A camera gimbal hangs under a stratospheric platform by its lid, the part wanted here, which carries 22 kg through a 10 g shock and keeps weather out from -70 to +50 °C. The platform brings eight M6 screws on a 200 mm circle, the first at 0°, a 50 mm spigot 4 mm long, and a 5 mm pin at radius 78 and 45°; the housing rim below has a 237 mm bore, 5 mm deep, ending on lugs that reach in to radius 107.5, with M4 sealing screws, an O-ring under each head, on 224 mm at the same angles, a 4 mm pin 3.5 mm proud at 94°, and bare lug faces at 4° and 184°. Two connectors for M22 x 1 jam nuts, with 9 mm of thread and a flat 10.3 mm from centre, come up at (±23, -72), a slip ring on the axis stops 7.5 mm below the rim's top, and 20 lids are needed a year.

The lid has to pass 22 kg × 10 g = 2.2 kN from the M6 circle to the M4 circle. The two lie on the same rays, 12 mm apart, so the plate between them hardly bends and each M4 takes about 270 N on average.

I turn it from 6061-T6 and pocket it from below to a 2.2 mm floor with four ribs 4 mm wide. That floor also leaves room on the 9 mm connector threads for their nuts.

The M6 threads are 10 mm deep, more than the plate has, so they run into closed posts that hang below it, and none of them leaks. The M4 heads sink 4.3 mm, clear of the platform's face. Their holes go right through the lid, so the O-rings under the heads must keep the weather out there. A spigot with an O-ring groove fits the 237 mm bore.

The O-ring grips, so two M4 threads over the bare lug faces take jacking screws that lift the lid. These threads go right through too, so the screws stay in, bedded in silicone sealant that is renewed after each use. They are M4 x 6 set screws, sunk 0.5 mm into the 7 mm of lid, so they touch neither the platform nor the lugs until they are turned. The connector holes have a flat, which stops the connectors turning under their nuts.

The part in build123d (millimetres):

```python
"""Top plate, the lid. z = 139 is the top of the housing rim, z = 141 the platform's face."""

import math
from dataclasses import dataclass, replace
from build123d import *

UP, DOWN = (0, 0, 1), (0, 0, -1)
PITCH = {2.5: 0.45, 3: 0.5, 4: 0.7, 5: 0.8, 6: 1.0}
CLEAR = {2.5: 2.9, 3: 3.4, 4: 4.5, 5: 5.5}
FIT = 0.02
EDGE = 0.3  # lead-in chamfer
M4_ROOM = 7.6  # counterbore for an M4 cap screw
SLIDE = 0.02


@dataclass(frozen=True)
class Holes:
    """Like holes: "drill", "ream" or "tap", from their mouths along `into`; head is (d,) countersunk or (d, depth) counterbored."""
    kind: str
    d: float
    mouths: list
    depth: float
    into: tuple = DOWN
    through: bool = False
    head: tuple = ()
    fine: float = 0

    @property
    def pitch(self):
        return self.fine or PITCH[self.d]

    @property
    def core(self):
        return round(self.d - self.pitch, 1 if self.d > 3 else 2) if self.kind == "tap" else round(self.d - 0.2, 1) if self.kind == "ream" else self.d

    @property
    def drilled(self):
        return self.depth + (0 if self.through or self.kind == "drill" else 2 * self.pitch if self.kind == "tap" else 0.7)

    @property
    def from_behind(self):
        """The same through holes, entered at their far ends."""
        return replace(self, mouths=[tuple(Vector(mouth) + Vector(self.into) * self.depth) for mouth in self.mouths], into=tuple(-Vector(self.into)))


def polar(r, angle):
    return (r * math.cos(math.radians(angle)), r * math.sin(math.radians(angle)))


def circle(d, count, start=0):
    return [polar(d / 2, start + k * 360 / count) for k in range(count)]


def at(points, z):
    return [(x, y, z) for x, y in points]


def clearance(size, mouths, depth, into=DOWN, head=()):
    return Holes("drill", CLEAR[size], mouths, depth, into, True, head)


LUG_R = 107.5
LUG_W = 10
LUG_COUNT, LOW_LUG_WAY = 8, 22.5
LUG_SCREW_R, LUG_BESIDE = 112, 4  # a dowel or jacking screw stands that many degrees beside a screw, on a wider lug
TOP_LUGS = circle(2 * LUG_SCREW_R, LUG_COUNT)
CARRIER_DOWEL_WAY, CAP_DOWEL_WAY, JACK_WAYS = LOW_LUG_WAY + LUG_BESIDE, 90 + LUG_BESIDE, [LUG_BESIDE, 180 + LUG_BESIDE]
CARRIER_DOWEL, CAP_DOWEL, JACKS = ([polar(LUG_SCREW_R, way) for way in ways] for ways in ([CARRIER_DOWEL_WAY], [CAP_DOWEL_WAY], JACK_WAYS))
CLOCK_DOWEL_L, CLOCK_DOWEL_GRIP = 10, 6.5  # the rim's pin: its length, and how much of it the rim holds
FIN_Z = (113, 139)
RING_BORE_R, LID_R, LID_TOP = 118.5, 120, 141
LID_SEAT, LID_FLOOR, LID_RIM_R, LID_RIB, LID_LUG_R, LID_BOSS_Z, LID_CORNER = 134, 138.8, 115, 4, 6, 126, 3.5
LID_SEAL_Z = 136.6
LID_SEAL_W = 2
CORD = 1.5
PLATFORM_D, PLATFORM_PILOT_R, PLATFORM_PILOT_DEPTH, PLATFORM_DOWEL = 200, 25, 4.5, polar(78, 45)  # platform face: 8 M6, pilot 50 H7
SOCKETS = [(-23, -72), (23, -72)]
SOCKET_FRONT = (11, 10.3)
LID_HOLES = [clearance(4, at(TOP_LUGS, LID_TOP), LID_TOP - LID_SEAT, head=(M4_ROOM, 4.3)),
             Holes("tap", 6, at(circle(PLATFORM_D, LUG_COUNT), LID_TOP), 10),
             Holes("ream", 5, at([PLATFORM_DOWEL], LID_TOP), 4),
             Holes("tap", 4, at(JACKS, LID_TOP), LID_TOP - LID_SEAT, through=True),
             Holes("ream", 4 + SLIDE, at(CAP_DOWEL, LID_SEAT), CLOCK_DOWEL_L - CLOCK_DOWEL_GRIP + 0.4, UP)]
LID_SPIGOT_R, LID_SEAL_R = RING_BORE_R - 2 * FIT, RING_BORE_R - 0.8 * CORD
LID_SECTION = [(0, LID_SEAT), (LID_SPIGOT_R, LID_SEAT, 0.5), (LID_SPIGOT_R, LID_SEAL_Z - LID_SEAL_W / 2), (LID_SEAL_R, LID_SEAL_Z - LID_SEAL_W / 2),
               (LID_SEAL_R, LID_SEAL_Z + LID_SEAL_W / 2), (LID_SPIGOT_R, LID_SEAL_Z + LID_SEAL_W / 2), (LID_SPIGOT_R, FIN_Z[1] + 0.2),
               (LID_R, FIN_Z[1] + 0.2), (LID_R, LID_TOP, EDGE), (PLATFORM_PILOT_R, LID_TOP, 0.5), (PLATFORM_PILOT_R, LID_TOP - PLATFORM_PILOT_DEPTH),
               (0, LID_TOP - PLATFORM_PILOT_DEPTH)]


def chamfered(section):
    """The corners of a section, with each chamfer as two of them."""
    points = []
    for k, (r, z, *size) in enumerate(section):
        for other in (section[k - 1], section[(k + 1) % len(section)]) if size else ():
            share = size[0] / math.dist((r, z), other[:2])
            points.append((r + (other[0] - r) * share, z + (other[1] - z) * share))
        if not size:
            points.append((r, z))
    return points


def profile(section):
    with BuildSketch(Plane.XZ) as sketch:
        Polygon(*chamfered(section), align=None)
    return sketch.sketch


def hole_shape(holes):
    r, core, past = holes.d / 2, holes.core / 2, 0.01
    if len(holes.head) == 2:
        wall = [(holes.head[0] / 2, -past), (holes.head[0] / 2, holes.head[1]), (r, holes.head[1])]
    elif holes.head or holes.kind == "ream":
        mouth = holes.head[0] / 2 if holes.head else r + EDGE
        wall = [(mouth + past, -past), (r, mouth - r)]
    else:
        wall = [(r, -past)]
    if holes.through:
        wall += [(r, holes.depth + past), (0, holes.depth + past)]
    else:
        wall += [(r, holes.depth)] + [(core, holes.depth), (core, holes.drilled)] * (core < r) + [(0, holes.drilled + 0.6 * core)]
    with BuildPart() as shape:
        revolve(profile([(0, -past), *wall]), Axis.Z)
    return shape.part


def drill(*groups):
    """Cuts groups of holes into the piece that is being built."""
    for holes in groups:
        shape = hole_shape(holes)
        add([Plane(mouth, z_dir=holes.into).location * shape for mouth in holes.mouths], mode=Mode.SUBTRACT)


def corners(sketch, outward=True):
    """The sharp corners of a sketch that point out of it, or into it."""
    found = []
    for face in sketch.faces():
        edges = face.edges()
        for vertex in face.vertices():
            spot = Vector(vertex)
            ways = [edge.tangent_at(end) * (1 - 2 * end) for edge in edges for end in (0, 1) if (edge.position_at(end) - spot).length < 1e-4]
            middle = ways[0] + ways[1]
            if middle.length > 0.05 and face.is_inside(spot + middle.normalized() * 0.05) == outward:
                found.append(vertex)
    return found


def radial_bars(ways, inner, outer, width, mode=Mode.ADD):
    with Locations(*[Rot(0, 0, way) * Pos((inner + outer) / 2, 0) for way in ways]):
        Rectangle(outer - inner, width, mode=mode)


def evenly(count, start=0):
    return [start + k * 360 / count for k in range(count)]


def cut(sketch, low, high):
    extrude(Pos(0, 0, low) * sketch, high - low, dir=UP, mode=Mode.SUBTRACT)


def raise_up(sketch, low, high):
    extrude(Pos(0, 0, low) * sketch, high - low, dir=UP)


def discs(points, radius):
    with BuildSketch() as sketch:
        with Locations(*points):
            Circle(radius)
    return sketch.sketch


def flatted(radius, flat, play=0):
    with BuildSketch() as sketch:
        Circle(radius + play)
        with Locations((0, flat + play)):
            Rectangle(2 * radius, 2, align=(Align.CENTER, Align.MIN), mode=Mode.SUBTRACT)
    return sketch.sketch


with BuildPart() as part:
    revolve(profile(LID_SECTION), Axis.Z)
    with BuildSketch() as bays:
        Circle(LID_RIM_R)
        Circle(PLATFORM_PILOT_R + 2.5, mode=Mode.SUBTRACT)
        radial_bars(evenly(4, 45), 0, LID_R, LID_RIB, Mode.SUBTRACT)
        radial_bars(evenly(LUG_COUNT), PLATFORM_D / 2, LID_R, 2 * LID_LUG_R + 1, Mode.SUBTRACT)
        with Locations(*circle(PLATFORM_D, LUG_COUNT), PLATFORM_DOWEL):
            Circle(LID_LUG_R + 0.5, mode=Mode.SUBTRACT)
        radial_bars([CAP_DOWEL_WAY, *JACK_WAYS], LUG_R, LID_R, LUG_W, Mode.SUBTRACT)
        fillet(corners(bays), LID_CORNER)
    cut(bays.sketch, LID_SEAT, LID_FLOOR)
    raise_up(discs(circle(PLATFORM_D, LUG_COUNT), LID_LUG_R - 0.5), LID_BOSS_Z, LID_SEAT)
    for x, y in SOCKETS:
        cut(Pos(x, y) * flatted(*SOCKET_FRONT, 0.1), LID_FLOOR, LID_TOP)
    drill(*LID_HOLES)

result = part.part
```
